Between a rocker and the heel of a toy thumb there is room for one short pulling link. Its lower pin is the datum; the upper one lies 11.9 mm above. Both are 2 mm steel, but seen from above they cross at 61 degrees, because the thumb does not bend in the rocker's plane. The lower pin spans a gap of 4.4 mm, the upper one a gap of 5.4 mm. As the thumb bends, the link also has to tilt about 2 degrees along the lower pin and up to 3.9 along the upper one. A full pull loads it with 120 N. It works dry, 50,000 times in its life, and 50,000 pieces are made a year.

Two crossing pins and a small tilt call for something between a flat link and a ball joint. The lower end is a flat eye, 4 mm wide and 5.6 mm across. Its bore is 2.15 mm in the middle and flares by 3 degrees to both sides, so the link can tilt on the pin. The upper end is a 5.2 mm ball, which fits its gap at any angle, and a 3.8 mm round shank joins the two.

I mould it in acetal, which runs dry on steel. The lower bore lies in the line of draw. The upper one slants across it, so it is drilled afterwards in a jig, at 2.4 mm, instead of adding a slanted core to a tiny tool. That straight hole lets the link tilt 4.9 degrees along the upper pin. At 2.3 mm it would allow only 3.6 degrees, 0.3 too little.

The ball is weakest at its hole: 120 / (21.2 - 2.4 x 5.2) = 14 MPa.

The part in OpenSCAD (millimetres):

```openscad
// Drive link. From the rocker's nose, at its origin, up to the thumb's heel.

$fn = 96;
eps = 0.01;

PLAY = 0.2; SNUG = 0.05;  // clearances of what runs, and of what is only trapped
PIN = 2;
MOUNT_TURN = 8;
SWING_Z = 21;
COLUMN_X = -3.6; THUMB_AIM = 37; ROOT_Z = 51.5;  // the thumb's root hinge: its x, the bearing of the thumb's tip above -X, and its height
ROCKER_AT = [-3, 18.5];
ROCKER_TILT = -5;
NOSE_REACH = 8.3;
NOSE_D = 5.6;
NOSE_X = -11.5;
HEEL = [-0.8, 9.5];
DRIVE_EYE_W = 4; DRIVE_BALL = 5.2; DRIVE_SHANK = 3.8; DRIVE_DRILL = 2.4;  // the link's two pins cross, and it tilts about 2 degrees along the lower one and up to 3.9 along the upper, for which the straight drilled hole has its wide play

THUMB_TURN = 270 - THUMB_AIM + MOUNT_TURN;
DRIVE_FOOT = [
    NOSE_X,
    ROCKER_AT[0] + NOSE_REACH * cos(ROCKER_TILT),
    ROCKER_AT[1] + NOSE_REACH * sin(ROCKER_TILT)
];
DRIVE_HEAD = [
    COLUMN_X + HEEL[1] * sin(THUMB_TURN),
    -HEEL[1] * cos(THUMB_TURN),
    ROOT_Z - SWING_Z + HEEL[0]
];
DRIVE_LENGTH = norm(DRIVE_HEAD - DRIVE_FOOT);

// square to the heel's pin
module drive_cross() {
    translate([0, 0, DRIVE_LENGTH])
        rotate([0, 90, 90 - THUMB_AIM + MOUNT_TURN])
            children();
}

// A cored hole along z, d across at the middle and widening toward both ends.
module bore(d, width, draft = 0.5) {
    end = width / 2 + eps;
    mouth = d / 2 + end * tan(draft);
    rotate_extrude()
        polygon([[0, -end], [mouth, -end], [d / 2, 0], [mouth, end], [0, end]]);
}

module drive_link_moulding() {
    difference() {
        union() {
            rotate([0, 90, 0])
                cylinder(d = NOSE_D, h = DRIVE_EYE_W, center = true);
            cylinder(d = DRIVE_SHANK, h = DRIVE_LENGTH);
            drive_cross()
                sphere(d = DRIVE_BALL);
        }
        rotate([0, 90, 0])
            bore(PIN + PLAY - SNUG, DRIVE_EYE_W, 3);
    }
}

difference() {
    drive_link_moulding();
    drive_cross()
        cylinder(d = DRIVE_DRILL, h = 2 * DRIVE_BALL, center = true);
}
```
